- Sits on the end of a motor's shaft and clamps the bearing stack, so it holds the rotor in the motor.
- Datum: the outer face of a 12 x 1 circlip on the shaft, z = 0. The motor's mounting face is at z = 4.5 mm, and nothing may pass it.
- Shaft: 11.99 mm, ends at z = 1.1 mm. It has two M2.5 threads, 6.8 mm apart, 7.5 mm deep. The circlip's groove is 1.7 mm wide: the circlip can move 0.5 mm inward and 0.2 mm outward, so it passes the force on to the bearings.
- The force must reach the circlip's face and not the shaft's end, even if the stack is a few tenths shorter.
- Around it: a recess 24 mm wide.
- Load: 800 N from each screw, 210 N of propeller thrust.
- It spins at 8,000 rpm, in the open.
- 1,000 a year.

If this part touched the shaft's end, the screws would stretch against the shaft and the bearings would stay loose. So it is a shallow cup: 12.1 mm wide, to slip over the shaft, and 1.7 mm deep where the shaft stands out 1.1 mm. The 0.6 mm that remains takes up a short stack, as far as the 0.5 mm that the circlip can move inward in its groove.

The cup's wall, 1.2 mm thick, presses on the circlip. With a 14.5 mm outside diameter and a total height of 4.2 mm, the cap ends 0.3 mm short of the mounting face. The screw heads are countersunk for the same reason.

The floor is 2.5 mm thick. The 90° countersinks take 1.45 mm of it and leave about 1 mm of straight hole under the heads. M2.5 x 8 screws then reach 4.9 mm into the shaft.

It is turned on the bar from stainless 303, drilled in a jig, and blackened.

The model, in build123d:

```python
"""Retaining cap.

Here z = 0 is the outer face, with the screw heads, and z runs inward: the cup's rim, at z = 4.2, meets the circlip.
"""

from build123d import *

EDGE = 0.3
BEARING_BORE = 12
SLIP = 0.1  # on the diameter of what slides over the shaft
RETAINER_D = 14.5
RETAINER_T = 4.2
RETAINER_CUP = 1.7
RETAINER_SCREW_HOLE = 2.7
RETAINER_SCREW_PITCH = 6.8
RETAINER_SCREW_HEAD = 5.6
UP = (Align.CENTER, Align.CENTER, Align.MIN)


def polar(r, angle):
    return Vector(r, 0).rotate(Axis.Z, angle)


RETAINER_HOLES = [polar(RETAINER_SCREW_PITCH / 2, angle) for angle in (90, 270)]

with BuildPart() as cap:
    Cylinder(RETAINER_D / 2, RETAINER_T, align=UP)
    chamfer(cap.edges().sort_by(Axis.Z)[0], EDGE / 2)
    with Locations((0, 0, RETAINER_T)):
        Hole((BEARING_BORE + SLIP) / 2, RETAINER_CUP)
    with Locations([Pos(p) * Rot(X=180) for p in RETAINER_HOLES]):
        CounterSinkHole(RETAINER_SCREW_HOLE / 2, RETAINER_SCREW_HEAD / 2, counter_sink_angle=90)

result = cap.part
```
